Datum: slewing axis at floor level; x toward the sprockets, y across, z up.

- Job: joins the two track frames of a 20 kg model excavator and carries its slewing bearing.
- Track frames: flat faces at y = ±69, reaching up to z = 62, with holes for M4 at x = ±66, z = 49 and x = ±90, z = 42.
- Bearing 55 x 120 x 15, underside at z = 77. Eight M5 screws on a 105 mm circle, first at 22.5°, reach down to z = 68. The inner ring, 84.5 mm across, turns.
- Slip ring: turning body down to z = 76; fixed 7.8 mm stem down to z = 66.
- Motor leads leave through 7 mm bushes at x = 24, z = 46 on both sides.
- A belly plate closes the underside at z = 35, with M3 at x = ±78, y = ±61.
- Slewing parts sweep above z = 88 outside the bearing.
- Loads: 27 N m of tipping; 211 N on one track, 34 mm outside its face.
- Sand and damp; 150 a year.

The piece is a bridge with one accurate seat, so I mill it from a block of 6061-T6, from both sides.

The bearing lies in a 120.1 mm recess, 1.5 mm deep, which centres it. Inside that the floor drops another 3 mm, to z = 74, over a diameter of 92. The inner ring turns free there, and the slip ring keeps 2 mm of air. The stem goes into a 7.9 mm hole.

From below, a pocket takes out the middle and gives the leads their room. It leaves 8 mm side walls and 15 mm under the outer ring, enough for blind M5 threads 10.5 mm deep, so no dirt enters through them.

In plan the body is 132 mm long at the waist and spreads to 202 mm at the track frames, where the screws need a wide base. With the machine on one track, 211 × 34 = 7.2 N m pries at the joint. The screws lie about 16 mm below its upper edge, so four M4 share some 440 N.

The part in CadQuery (millimetres):

```python
"""Centre frame."""

import cadquery as cq

PITCH = {1.6: 0.35, 2: 0.4, 2.5: 0.45, 3: 0.5, 4: 0.7, 5: 0.8, 6: 1.0, 8: 1.25}
CORE = {1.6: 1.25, 2: 1.6, 2.5: 2.05, 3: 2.5, 4: 3.3, 5: 4.2, 6: 5.0, 8: 6.8}
DRILL_POINT = 0.3  # depth of a 118 degree point in diameters
GAUGE = 206
FRAME_IN = -34
LEG_SCREWS = [(x * k, y) for k in (-1, 1) for x, y in ((66, 49), (90, 42))]
LEAD_HOLE, LEAD_HOLE_D, CENTRE_WALL = (24, 46), 7, 8
CENTRE_Z, BOSS_TOP, BOSS_D = (35, 66), 77, 124
CENTRE_HALF = [(101, GAUGE / 2 + FRAME_IN), (101, 66), (66, 32)]
BELLY_SCREWS = [(x, y) for x in (-78, 78) for y in (-61, 61)]
SLEW_BEARING = (55, 120, 15)
SLEW_ROLLERS = 85
OUTER_BOLTS = (52.5, 22.5, 360, 8)  # radius, first angle, sweep, count
SLIP_ROTOR_D = 7.8


def both(points):
    """An outline from its half at +x, listed from the bottom up."""
    return [*points, *[(-x, y) for x, y in reversed(points)]]


def tap(places, m, depth):
    """A blind thread, its core hole two pitches deeper."""
    end = depth + 2 * PITCH[m]
    tool = (
        cq.Workplane("XZ")
        .polyline([
            (0, 0),
            (m / 2, 0),
            (m / 2, -depth),
            (CORE[m] / 2, -depth),
            (CORE[m] / 2, -end),
            (0, -end - DRILL_POINT * CORE[m]),
        ])
        .close()
        .revolve(360, (0, 0), (0, 1))
        .val()
    )
    return places.eachpoint(lambda place: tool.moved(place), True)


low, high = CENTRE_Z
edge = CENTRE_HALF[0][1]

frame = (
    cq.Workplane("XY", origin=(0, 0, low))
    .polyline(both([*[(x, -y) for x, y in CENTRE_HALF], *CENTRE_HALF[::-1]]))
    .close()
    .extrude(high - low)
    .edges("|Z")
    .filter(lambda e: abs(e.Center().x) < CENTRE_HALF[2][0] + 1)
    .fillet(10)
)
boss = cq.Workplane("XY", origin=(0, 0, high)).circle(BOSS_D / 2).extrude(BOSS_TOP + 1.5 - high)
bearing_seat = (
    cq.Workplane("XY", origin=(0, 0, BOSS_TOP))
    .circle((SLEW_BEARING[1] + 0.1) / 2)
    .extrude(1.5)
)
roller_recess = (
    cq.Workplane("XY", origin=(0, 0, BOSS_TOP - 3))
    .circle((SLEW_ROLLERS + 7) / 2)
    .extrude(4.5)
)
pocket = (
    cq.Workplane("XY", origin=(0, 0, low))
    .rect(110, 2 * (edge - CENTRE_WALL))
    .extrude(high - 4 - low)
    .edges("|Z")
    .fillet(9)
)
frame = frame.union(boss).cut(bearing_seat).cut(roller_recess).cut(pocket)

frame = frame.cut(tap(cq.Workplane("XY", origin=(0, 0, BOSS_TOP)).polarArray(*OUTER_BOLTS), 5, 10.5))
frame = frame.cut(
    cq.Workplane("XY", origin=(0, 0, BOSS_TOP - 3))
    .circle((SLIP_ROTOR_D + 0.1) / 2)
    .extrude(-(BOSS_TOP - high + 1))
)
for side in (-1, 1):
    face = cq.Plane(origin=(0, side * edge, 0), xDir=(-side, 0, 0), normal=(0, side, 0))
    frame = frame.cut(tap(cq.Workplane(face).pushPoints(LEG_SCREWS), 4, 10))
frame = frame.cut(
    cq.Workplane("XZ").center(*LEAD_HOLE).circle(LEAD_HOLE_D / 2).extrude(edge, both=True)
)
belly = cq.Plane(origin=(0, 0, low), xDir=(1, 0, 0), normal=(0, 0, -1))
frame = frame.cut(tap(cq.Workplane(belly).pushPoints(BELLY_SCREWS), 3, 6))

result = frame
```
